Please design the piece that joins the two wing spars of a 1 m foam glider at the centre line. The spars are carbon tubes, 5 mm outside and 4 mm inside. Each rises outboard by 3.5 degrees, their axes cross at the centre line, and their inner ends stop 4 mm short of that point. They are glued in place.

The wing's foam surrounds the piece. It may fill a space 10 mm across and 80 mm long, following the spars. A 5 g pull-out bends the joint with 2.6 N·m, upward at the tips. The spars themselves should not have to bend round the corner.

It should weigh no more than 3 g. We need 30,000 a year.

A sleeve over the spars puts metal at the largest radius and leaves the carbon tubes whole. I use 6061-T6 tube, 6.5 mm outside with a 0.7 mm wall. Its 5.1 mm bore leaves 0.05 mm all round for glue.

The section modulus is 16.7 mm³, so 2.6 N·m gives 156 MPa, against a yield near 275 MPa. Each leg is 30 mm long and holds 26 mm of spar, about five diameters. The piece weighs 2.1 g; the same tube in steel would weigh 6 g.

One bend of 7 degrees gives both dihedral angles. With a 30 mm radius the curve ends 1.8 mm from the middle, clear of the spars' ends at 4 mm, so they enter straight bores. That radius stretches the outer side by 3.25 / 30 = 11%, close to what this temper bears. The first samples must be checked for cracks. Otherwise it is cut tube and one stroke of a bender.

CAD program (build123d, mm):

```python
"""Spar joiner. An aluminium tube, bent to the dihedral; the spars are glued into its ends."""

import math
from build123d import *

SPAR_Y = 266
SPAR_Z = 78.5
SPAR_RISE = 3.5
JOINER_D = 6.5
JOINER_WALL = 0.7
JOINER_L = 30
JOINER_BEND = 30


def tan(degrees):
    return math.tan(math.radians(degrees))


def flat(x, y, z, up=1):
    return Plane((x, y, z), (1, 0, 0), (0, 0, up))


def bent(corners, radius):
    """A line through the corners, rounded by one radius or by one for each."""
    with BuildLine() as line:
        FilletPolyline(*corners, radius=radius) if len(corners) > 2 else Line(*corners)
    return line.wire()


def swept(path, diameter, bore=0):
    with BuildPart() as rod:
        with BuildSketch(Plane(path @ 0, z_dir=path % 0)):
            Circle(diameter / 2)
            if bore:
                Circle(bore / 2, mode=Mode.SUBTRACT)
        sweep(path=path)
    return rod.part


SPAR_FRAME = flat(0, SPAR_Y, SPAR_Z)


def on_spar(side, length):
    """A point of the spar's axis, so far from the middle."""
    return SPAR_FRAME.origin + Vector(side, 0, tan(SPAR_RISE)).normalized() * length


def joiner_corners(length=JOINER_L):
    return [on_spar(-1, length), SPAR_FRAME.origin, on_spar(1, length)]


corners = [SPAR_FRAME.to_local_coords(p) for p in joiner_corners()]
diameter = JOINER_D
radius = JOINER_BEND
bore = JOINER_D - 2 * JOINER_WALL

result = swept(bent(corners, radius), diameter, bore)
```
